Under a spraying drone's nose, one carrier must hold the pump, the flow meter and two hose unions.

Datum: centreline, inward from the beams' ends, down from the deck's underside; mm.
- Frame screws, M3: ±80 and ±100 at 96; tray screws, 2.9 thread-forming: ±88 at 7.
- Pump, 0.39 kg, hanging below: four M4 at ±54, 26 and 78.
- Flow meter, 76 x 52 x 15, from 30 to 82 inward: M3 from below at 0, 46 and 76. Its 8 mm feed hose comes from the front at x = -8, 11 down; its outlets point sideways.
- Unions, 38 long and 15 thick: M3 at ±92, 69. Their outer ends carry release rings that a mechanic must reach.
- A split rubber grommet for a 20 mm hole at (-82, 33), round leads that come down through the deck.
- Four M3 screw heads, 5.5 across and 3 high, hang from the deck at ±20, 20 and 76.

Vibration, spray and chemicals. 500 a year.

The meter and unions lie between deck and pump, so the carrier is a channel: a hat section in 2 mm sheet, with flanges that screw up under the deck. 5052 bends cleanly at an inside radius of 2 mm, and laser and brake need no special tool.

The channel is 22 mm deep. That leaves 20 mm inside. The meter and unions take 15 and the screw heads above them 3, so 2 mm stays free. In front, the channel clears the deck's screw heads by only 0.4 mm. Its bent sides also stiffen the floor from which the pump hangs.

It is 222 mm long, which is where the unions end: 92 + 19 mm from the middle. The ends stay open, so the release rings can be reached from both sides.

Most holes are cut flat. The feed hose's 12 mm hole, the split grommet's 20 mm hole and six small vents lie in the walls or near a bend, so they are drilled after bending and stay round and in place.

In a bare 9 mm hole the feed hose would have only 0.5 mm between it and a metal edge, and vibration could chafe it through. So the hole is 12 mm and takes a rubber grommet with an 8 mm bore. The wall is flat for 14 mm of its height, so the grommet's 16 mm lip runs 1 mm onto each bend; the sheet rises there by 0.3 mm at most, and the rubber gives. The middle vents are at x = 8, because at x = 0 the front one would reach 0.5 mm under that lip.

CAD program (CadQuery, mm):

```python
"""Pump pan. The channel under the nose deck: the flow meter lies in it and the pump hangs from it.

The origin is on the centreline, at the beams' ends and the deck's underside. y runs toward the nose and z up, so inward and down are negative.
"""

import cadquery as cq

BEAM_W, BEAM_H = 20, 52
END_Y, BAY_Y = 328, 222  # end of the beams, and of the open bay
BACK = BAY_Y - END_Y  # the bay's edge, from the beams' end
CROSS_Y = BACK + BEAM_W / 2
DECK_T = 2
DECK_TOP = BEAM_H / 2 + DECK_T
CROSS_SCREW_X, COVER_SCREW_X = 100, 80
TRAY_SCREW = (88, -7)
M3_CLEAR = 3.4
M4_CLEAR = 4.5
GROMMET_HOLE = 12  # for a rubber grommet with an 8 mm bore, round the feed hose
PLUG_HOLE = 20
PAN_W, PAN_T, PAN_DEEP, PAN_Y = 222, 2, 22, (-88, -15)
PAN_VENTS_X, PAN_VENT_Z = (-66, 8, 66), -15.5  # the middle one clears the lip of the feed hose's grommet
PUMP_SCREWS = [(x, y) for x in (-54, 54) for y in (-78, -26)]
METER_SCREWS = [(0, -76), (0, -46)]
METER_INLET = (-8, -39)  # x, and the height from the beams' mid-height, which is DECK_TOP above the deck's underside
UNION_AT = (92, -69)
LEAD_GROMMET = (-82, -33)


def mirrored(points):
    return [(s * x, y) for x, y in points for s in (1, -1)]


COVER_SCREWS, CROSS_SPOTS, TRAY_SCREWS = mirrored([(COVER_SCREW_X, CROSS_Y)]), mirrored([(CROSS_SCREW_X, CROSS_Y)]), mirrored([TRAY_SCREW])
PAN_FLANGE_END = (BACK + 2, 0)
UNION_SPOTS = mirrored([UNION_AT])

t, (a, b), (start, end) = PAN_T, PAN_Y, PAN_FLANGE_END

# The bent sheet: along its upper side, then back along its underside
pan = (
    cq.Workplane("YZ")
    .moveTo(start, 0)
    .lineTo(a - t, 0)
    .tangentArcPoint((2 * t, -2 * t))
    .lineTo(a + t, 2 * t - PAN_DEEP)
    .tangentArcPoint((t, -t))
    .lineTo(b - 2 * t, t - PAN_DEEP)
    .tangentArcPoint((t, t))
    .lineTo(b - t, -2 * t)
    .tangentArcPoint((2 * t, 2 * t))
    .lineTo(end, 0)
    .lineTo(end, -t)
    .lineTo(b + t, -t)
    .tangentArcPoint((-t, -t))
    .lineTo(b, 2 * t - PAN_DEEP)
    .tangentArcPoint((-2 * t, -2 * t))
    .lineTo(a + 2 * t, -PAN_DEEP)
    .tangentArcPoint((-2 * t, 2 * t))
    .lineTo(a, -2 * t)
    .tangentArcPoint((-t, t))
    .lineTo(start, -t)
    .close()
    .extrude(PAN_W / 2, both=True)
)

# Screw holes and the lead's grommet, straight down
pan = (
    pan.copyWorkplane(cq.Workplane("XY"))
    .pushPoints(COVER_SCREWS + TRAY_SCREWS + CROSS_SPOTS + METER_SCREWS + UNION_SPOTS)
    .hole(M3_CLEAR)
)
pan = pan.copyWorkplane(cq.Workplane("XY")).pushPoints(PUMP_SCREWS).hole(M4_CLEAR)
pan = pan.copyWorkplane(cq.Workplane("XY")).pushPoints([LEAD_GROMMET]).hole(PLUG_HOLE)

# Vents through both walls, and the feed hose's hole through the front one
pan = (
    pan.copyWorkplane(cq.Workplane("XZ", origin=(0, a, 0)))
    .pushPoints([(x, PAN_VENT_Z) for x in PAN_VENTS_X])
    .hole(M3_CLEAR)
)
pan = (
    pan.copyWorkplane(cq.Workplane("XZ", origin=(0, b - t, 0)))
    .pushPoints([(METER_INLET[0], METER_INLET[1] + DECK_TOP)])
    .hole(GROMMET_HOLE)
)

result = pan
```
